Please design the lower bearing of a small crane's slewing shaft. Heights are from the underside of the aluminium housing.

- Housing: bore 15 mm, from 0 up to 8 mm, opening into an 18 mm chamber above.
- Plate under the housing: 3 mm thick, with a 20.3 mm hole round the shaft.
- Shaft: ground steel journal of 11.92 mm, from −0.6 mm upward. Below that it is threaded.
- A nut, 16 mm across flats, turns with the shaft just under the plate. It must run on your part, not on the plate, and stops the shaft from lifting, with 20 N at most.

The radial load is up to 310 N, when a load snags while the crane slews. The shaft swings 370° at about 25° per second, with grease at assembly only. We need 40 a year, one per crane.

Two surfaces have to run here, the journal and the nut, so one flanged bush does both. The sleeve is 8 mm long and fills the housing's bore. The collar is 20 mm across and 3 mm thick: it drops into the plate's hole, ends flush with the plate's underside, and is wider than the nut's 18.5 mm corners.

The journal bears on about 8.3 mm of length, so 310 N gives 310 / (12 × 8.3) = 3.1 MPa. That is light for phosphor bronze at this slow swing with little grease.

The sleeve is 15.04 mm for a press fit. The bore is 12 mm, 0.08 mm over the journal. Pressing in closes it by about 0.03 mm and leaves 0.05 mm to run in. Everything is turned from bar, with 0.3 mm chamfers at both ends of the bore to lead the shaft in.

The part in CadQuery (millimetres):

```python
"""Lower bush."""

import cadquery as cq

EDGE = 0.3  # lead-in chamfer
PRESS = 0.04
PLATE_T = 3
LOWER_D, LOWER_SEAT, LOWER_L, LOWER_COLLAR = 12, 15, 8, 20

ring = (
    cq.Workplane("XY", origin=(0, 0, -PLATE_T))
    .circle(LOWER_COLLAR / 2)
    .extrude(PLATE_T)
    .faces(">Z")
    .workplane()
    .circle((LOWER_SEAT + PRESS) / 2)
    .extrude(LOWER_L)
    .faces(">Z")
    .workplane()
    .hole(LOWER_D)
    .faces("<Z or >Z")
    .edges()
    .chamfer(EDGE)
)

result = ring
```
